When the stop button of a robotic mower is pressed, a lid must fly open by 60°, and this spring drives it. The lid's weight resists with about 0.12 N m when shut and 0.06 N m when open. The spring sits round a 7 mm sleeve on the hinge pin, in a gap of 14 mm between knuckles. It pushes on two ribs, one on the lid and one on the housing, both 17 mm from the hinge axis. With the lid shut, their faces lie 5.1 mm above and below that axis. Rain reaches it. 20,000 a year.

A torsion spring fits round the sleeve and needs no room beyond the hinge. Stainless spring wire stands the rain.

Wire of 1.2 mm is wound to a mean diameter of 9 mm, which leaves 0.4 mm round the sleeve with the lid shut, when the coil is tightest. Seven and a half turns at 1.4 mm pitch take 11.7 mm of the gap. The half turn brings the two legs out on opposite sides of the axis, parallel and against the ribs. They are 20 mm long, 3 mm past the contact.

The rate, legs included, is about 87 N mm per radian. Wound 110° from free when shut, the spring gives 0.167 N m; at 60° open, 50° remains and gives 0.076 N m. Both beat the lid's weight.

Bending stress when shut is about 1,100 MPa, which hard-drawn spring wire of this size carries.

The part in CadQuery (millimetres):

```python
"""Lid spring. A torsion spring about z; both legs point along +x.

Drawn as it sits with the lid shut, wound 110 degrees from free. It is made with its legs 110 degrees apart,
7.2 turns and a mean diameter of 9.4.
"""

import cadquery as cq

TORSION = dict(wire=1.2, radius=4.5, turns=7.5, pitch=1.4, leg=20, free=-110)

r, leg, high = TORSION["radius"], TORSION["leg"], TORSION["turns"] * TORSION["pitch"]

winding = cq.Wire.makeHelix(TORSION["pitch"], high, r).rotate(
    cq.Vector(0, 0, 0), cq.Vector(0, 0, 1), 90
).Edges()[0]
start, end = winding.positionAt(0), winding.positionAt(1)
wire = cq.Wire.assembleEdges(
    [
        cq.Edge.makeLine(start + cq.Vector(leg, 0, 0), start),
        winding,
        cq.Edge.makeLine(end, end + cq.Vector(leg, 0, 0)),
    ]
)

spring = (
    cq.Workplane(cq.Plane(origin=(leg, r, 0), xDir=(0, 1, 0), normal=(-1, 0, 0)))
    .circle(TORSION["wire"] / 2)
    .sweep(wire, transition="transformed")
)

result = spring
```
